Design the housing that joins a quadcopter's motor to its arm and holds the speed controller. Datum: motor axis, ground at z = 0; the aircraft stands on this piece. The arm runs toward -x.

- Motor: 50 mm round, seated at z = 21, four tapped M4 holes on a 25 mm square. Its end screw turns at the centre, 5.7 mm wide, down to z = 20.75.
- Arm: carbon tube 25 mm outside, axis z = 20, ending at x = -68, with a 3.1 mm cross hole at x = -76. Leads leave its bore.
- Controller: board 46.5 x 28 mm, x = -77 to -30.5, underside z = 35.5, held at (-44.7, ±12). A 12.5 mm capacitor hangs 20 mm below it at x = -59.6. A second one, 12.5 x 20 mm, lies along x behind it, from x = -99 to -79, axis z = 44, and rests on this piece.
- A separate cover, 32 mm wide, closes the top.

Loads: 46 N thrust upward, 1.1 N m torque, motor heat, cooling air needed. 2,000 a year.

With 2,000 a year and this many seats, ribs and openings, a mould pays. Glass-filled nylon gives the stiffness.

The tube decides the rear. Thrust puts 46 N x 96 mm = 4.4 N m on the socket's mouth, taken over 28 mm of depth. A drafted hole would touch only at one end, so the socket is cored 0.2 to 0.45 mm small on the radius and bored to 25.1 mm afterwards. A slit under the tube, with a lug and M3 pinch screw, closes it; two screws in inserts at x = -76 set the motor upright.

The motor sits on a 4 mm floor in a 52 mm cup. Its four holes are 7 mm wide for metal sleeves, because nylon creeps under screw preload. A 12 mm centre hole clears the turning end screw, and three 9 mm holes let air through from the open underside. The side gills are blind grooves with at least 1.5 mm of wall behind them, and pass no air. The cup is hollowed from below to keep walls near 3 mm. Ribs inside carry the pilot holes for controller and cover.

CAD program (CadQuery, mm):

```python
"""Pod."""

import math
import cadquery as cq

TUBE_BORE = 23
TUBE_Z = 20
TUBE_OUT = -68
M3_CLEAR = 3.4
INSERT_D, INSERT_L, SHORT_INSERT_L, PILOT_D = 4, 4, 3, 1.7
BLOCK_LEAD = 0.5
POD_END = -96
POD_W = 32
STEP_TOP = 47
STEP_XS = (-76, -79)
CUP_R, CUP_BORE, CUP_TOP, CUP_FLOOR = 29.5, 52, 26, 4
CUP_Z = 5.5
CUP_RISE = (-8, -24)
GILL_ZS = (11, 18.5, 25.5)
POD_BORE, SLIT_L, ROOM_W, DRAFT, SADDLE_X, SLEEVE_D = 25.1, 14, 22.8, 1, -84, 7
BOSS_X, BOSS_SEAT, LUG_X, LUG_R, LUG_W = -76, 16.5, -90.5, 4.5, 25
COVER_WALL = 1.6
COVER_PLAY = 0.2
COVER_SCREWS = [(-40.5, 33), (-88, 40.5)]
SEAM = [(-20, 30.5), (-43, 30.5), (-46, 34), (-76, 34), (-80, 37), (-100, 37)]
CAP_D = 12.5
CAP_Z = 44
SINK_X = -44.7
ESC_Z = 35.5
ESC_IN = -77
ESC_OUT = -30.5
SINK_SCREWS = [(SINK_X, -12), (SINK_X, 12)]
MOUNT_Z = 21
MOTOR_PATTERN = 25


def outline(plane, corners):
    """A closed wire on a workplane, through corners (x, y) or (x, y, radius)."""
    runs = []
    for k, corner in enumerate(corners):
        before, here, after = (cq.Vector(*corners[i % len(corners)][:2]) for i in (k - 1, k, k + 1))
        if len(corner) == 2:
            runs.append([here])
            continue
        a, b = (before - here).normalized(), (after - here).normalized()
        half = math.acos(a.dot(b)) / 2
        reach = corner[2] / math.tan(half)
        middle = (a + b).normalized() * (corner[2] * (1 / math.sin(half) - 1))
        runs.append([here + a * reach, here + middle, here + b * reach])
    path = plane.moveTo(runs[0][0].x, runs[0][0].y)
    for run, following in zip(runs, runs[1:] + runs[:1]):
        if len(run) == 3:
            path = path.threePointArc(run[1], run[2])
        if (following[0] - run[-1]).Length > 1e-6:
            path = path.lineTo(following[0].x, following[0].y)
    return path.wire()


def both_sides(half):
    """Corners at +x, and their mirror images."""
    return half + [(-x, *rest) for x, *rest in reversed(half)]


def both_flanks(half):
    """Corners at +y, and their mirror images."""
    return half + [(x, -y, *rest) for x, y, *rest in reversed(half)]


def level(z):
    """A workplane at this height."""
    return cq.Workplane("XY", origin=(0, 0, z))


def flank(y):
    """A workplane with x along and z up, at this y; it extrudes toward -y."""
    return cq.Workplane("XZ", origin=(0, y, 0))


def slab(corners, reach):
    """A side view (x, z), extruded this far to both sides of the middle."""
    return outline(flank(reach), corners).extrude(2 * reach)


def pin(x, y, z, radius, length):
    """A cylinder along y, centred on this point."""
    return flank(y + length / 2).center(x, z).circle(radius).extrude(length)


def turned(profile, angle=360):
    """A piece turned about z from its half section (radius, z)."""
    return outline(flank(0), profile).revolve(angle, (0, 0, 0), (0, 1, 0))


def loft(*sections, ruled=False):
    return cq.Workplane(obj=cq.Solid.makeLoft([section.val() for section in sections], ruled))


def lean(height):
    """What the mould's draft comes to over this height."""
    return height * math.tan(math.radians(DRAFT))


def flared(x, z, length, width, height):
    """A sharp-cornered block that widens upward by the mould's draft."""
    grow = 2 * lean(height)
    return (
        level(z)
        .center(x, 0)
        .rect(length, width)
        .workplane(offset=height)
        .rect(length + grow, width + grow)
        .loft(ruled=True)
    )


def across(x, half):
    """A section through the pod at x, from its corners (y, z) on one side."""
    return outline(cq.Workplane("YZ", origin=(x, 0, 0)), both_sides(half))


def pod_section(x, keel, keel_w, chine):
    return across(x, [(keel_w, keel), (POD_W / 2 - 1, chine), (POD_W / 2 - 1, 27), (POD_W / 2, 29), (POD_W / 2, 40)])


def cup_outline(z):
    r = CUP_R - lean(z - CUP_Z)
    return outline(level(z), both_flanks([(r + 1, 11.5), (14.5, r, 22), (-13, r, 24), (-29, r - 12, 12), (-41, r - 15.3)]))


def nose_hollow(z, wall):
    r = CUP_R - lean(z - CUP_Z) - wall
    return outline(level(z), both_flanks([(r + 1, 10.5), (13.5, r, 19), (2, r)]))


def gill(y, z, grow):
    return outline(flank(y), [(-15 + grow, z - 0.6 - grow), (-43, z - 0.6 - grow), (-43, z + 2.8 + grow), (-23, z + 2.8 + grow), (-15 + grow, z + 0.6 + grow)])


def pod_cup():
    seam_z = SEAM[0][1]
    cup = (
        loft(cup_outline(CUP_Z), cup_outline(seam_z), ruled=True)
        .cut(slab([(40, CUP_TOP), (CUP_RISE[0], CUP_TOP, 12), (CUP_RISE[1], seam_z + 1), (40, seam_z + 1)], 40))
        .cut(
            turned([(CUP_R - 1.7, CUP_TOP + 0.2), (CUP_R + 4, CUP_TOP - 3.5), (CUP_R + 4, CUP_TOP + 0.2)], 200)
            .rotate((0, 0, 0), (0, 0, 1), -100)
        )
    )
    core = level(0).circle(CUP_R - 1.5).extrude(40)
    for side in (-1, 1):
        for z in GILL_ZS:
            cup = cup.cut(loft(gill(side * 13, z, 0), gill(side * 30, z, 0.6)).cut(core))
    return cup


def pod_room():
    """Room for the leads and the controller's underside."""
    room = loft(*[
        across(x, [(w, floor), (ROOM_W / 2, floor + 5.5), (ROOM_W / 2 + lean(44 - floor - 5.5), 44)])
        for x, w, floor in ((TUBE_OUT, 6, 7), (-27, 8, 3.2))
    ]).intersect(slab([(TUBE_OUT + 2, 0), (-29.4, 0), (-29.4 + lean(45), 45), (TUBE_OUT + 2 - lean(45), 45)], 20))
    rear_l = TUBE_OUT + 3 - POD_END
    rear = flared(POD_END + 2.3 + rear_l / 2, 29, rear_l, ROOM_W, STEP_TOP - 29).cut(
        cq.Workplane("YZ", origin=(POD_END - 40, 0, TUBE_Z)).circle(POD_W / 2 - 1).extrude(80)
    )
    room = room.union(rear)
    # ribs for the screws of cover and controller; the front ones share a rib
    front_x, rear_x = (x for x, _ in COVER_SCREWS)
    for x, length in (((SINK_X + front_x) / 2, front_x - SINK_X + 5.8), (rear_x, 5.8)):
        for side in (-1, 1):
            room = room.cut(level(0).center(x, side * 14.1).rect(length, 10).extrude(STEP_TOP + 1, taper=DRAFT))
    # saddle for the second capacitor
    room = room.cut(level(29).center(SADDLE_X, 0).rect(2.2, POD_W).extrude(CAP_Z - 2 - 29, taper=DRAFT))
    return room.union(flared(-27, MOUNT_Z, 10, 19, 20))


def pod_moulding():
    """The pod as it leaves the mould, its tube socket cored small."""
    seam_z, upstand, wall_top = SEAM[0][1], POD_W / 2 - COVER_WALL - COVER_PLAY, STEP_TOP - COVER_WALL - COVER_PLAY
    upstand_walls = (
        across(POD_END, [(upstand + lean(4), seam_z - 4), (upstand - lean(wall_top - seam_z), wall_top)])
        .extrude(70)
        .intersect(slab([(POD_END, 20), (ESC_OUT + 1, 20), (ESC_OUT + 0.4, ESC_Z), (ESC_IN - 0.3, ESC_Z), (STEP_XS[1] - 1.5, wall_top), (POD_END, wall_top)], 20))
    )
    # Box and keel, up to the cover's seam
    pod = (
        loft(pod_section(POD_END, 5.2, 7, 11.5), pod_section(-78, 5.2, 7, 11.5), pod_section(SEAM[0][0], 0, 11, 7), ruled=True)
        .cut(slab(SEAM + [(SEAM[-1][0], 60), (SEAM[0][0], 60)], 20))
        .union(pod_cup())
        .union(upstand_walls)
    )
    # Pinch lug, and bosses for the tube's screws
    pod = (
        pod.union(slab([(POD_END, 12), (POD_END, 0, LUG_R), (LUG_X + LUG_R, 0, LUG_R - 0.5), (LUG_X + LUG_R + 2, 12)], LUG_W / 2))
        .union(pin(BOSS_X, 0, TUBE_Z, 5, 2 * BOSS_SEAT + 1))
        .cut(pin(BOSS_X, 0, TUBE_Z, 1.6, 2 * BOSS_SEAT))
    )
    # Grooves, seats for inserts and pilot holes in both sides
    groove = [(-46, 29.6), (-78.5, 29.6), (-82.5, 33), (POD_END, 33), (POD_END, 35), (-81.5, 35), (-77.5, 31.6), (-46, 31.6)]
    for side in (-1, 1):
        pod = pod.cut(outline(flank(side * (POD_W / 2 + 0.2) + 1), groove).extrude(2))
        for z in (14.5, 20.5):
            pod = pod.cut(cq.Workplane("XY").box(27, 0.8, 1.2).translate((-56, side * (POD_W / 2 - 1), z)))
        pod = pod.cut(pin(BOSS_X, side * (BOSS_SEAT + 1), TUBE_Z, 3.6, 2))
        pod = pod.cut(pin(BOSS_X, side * (BOSS_SEAT - SHORT_INSERT_L / 2), TUBE_Z, INSERT_D / 2, SHORT_INSERT_L))
        for x, z in COVER_SCREWS:
            pod = pod.cut(pin(x, side * (upstand - 2), z, PILOT_D / 2, 7))
    # Tube socket with its stop, slit and relief
    seat = CAP_D / 2 + 0.1
    pod = (
        pod.cut(pod_room())
        .cut(socket_core())
        .cut(pinch_slit())
        .cut(slab([(POD_END + SLIT_L + x, z) for x, z in both_sides([(0.8, 0), (0.55, 12)])], 10.5))
        .cut(pin(LUG_X, 0, LUG_R, M3_CLEAR / 2, LUG_W))
        .cut(pin(LUG_X, -LUG_W / 2, LUG_R, INSERT_D / 2, 2 * INSERT_L))
        .cut(across(POD_END, [(seat, CAP_Z - seat, seat), (seat, STEP_TOP)]).extrude(SADDLE_X + 2 - POD_END))
        .cut(level(ESC_Z).pushPoints(SINK_SCREWS).circle(PILOT_D / 2).extrude(-5.5))
    )
    # Motor seat, and the hollow under it
    floor_z = MOUNT_Z - CUP_FLOOR
    return (
        pod.cut(turned([(0, MOUNT_Z), (CUP_BORE / 2, MOUNT_Z), (CUP_BORE / 2 + lean(20), MOUNT_Z + 20), (0, MOUNT_Z + 20)]))
        .cut(turned([(0, -1), (CUP_R - 3, -1), (CUP_R - 3 - lean(floor_z), floor_z, 2), (0, floor_z)]))
        .cut(loft(nose_hollow(CUP_Z - 1, 2.7), nose_hollow(floor_z, 2.7), ruled=True))
        .cut(loft(nose_hollow(MOUNT_Z, 3.1), nose_hollow(CUP_TOP + 1, 2.8), ruled=True))
        # cooling air
        .cut(level(floor_z).circle(6).extrude(CUP_FLOOR, taper=-DRAFT))
        .cut(level(floor_z).pushPoints([(0, -16), (16, 0), (0, 16)]).circle(4.5).extrude(CUP_FLOOR, taper=-DRAFT))
        # metal sleeves carry the motor screws' preload
        .cut(level(floor_z).rarray(MOTOR_PATTERN, MOTOR_PATTERN, 2, 2).circle(SLEEVE_D / 2).extrude(CUP_FLOOR))
    )


def pinch_slit():
    return across(POD_END, [(0.75, -1), (0.55, 10)]).extrude(SLIT_L)


def socket_core():
    small, stop = POD_BORE / 2 - 0.45, TUBE_BORE / 2 - 0.25
    section = [(POD_END, 0), (POD_END, small + 0.25), (TUBE_OUT, small), (TUBE_OUT, stop), (TUBE_OUT + 2, stop), (TUBE_OUT + 2, 0)]
    return outline(level(TUBE_Z), section).revolve(360, (0, 0, 0), (1, 0, 0))


moulding = pod_moulding()
socket_mouth = cq.Plane(origin=(POD_END, 0, TUBE_Z), xDir=(0, 1, 0), normal=(-1, 0, 0))
result = (
    moulding.copyWorkplane(cq.Workplane(socket_mouth))
    .pushPoints([(0, 0)])
    .cskHole(POD_BORE, POD_BORE + 2 * BLOCK_LEAD, 90, TUBE_OUT - POD_END)
)
```
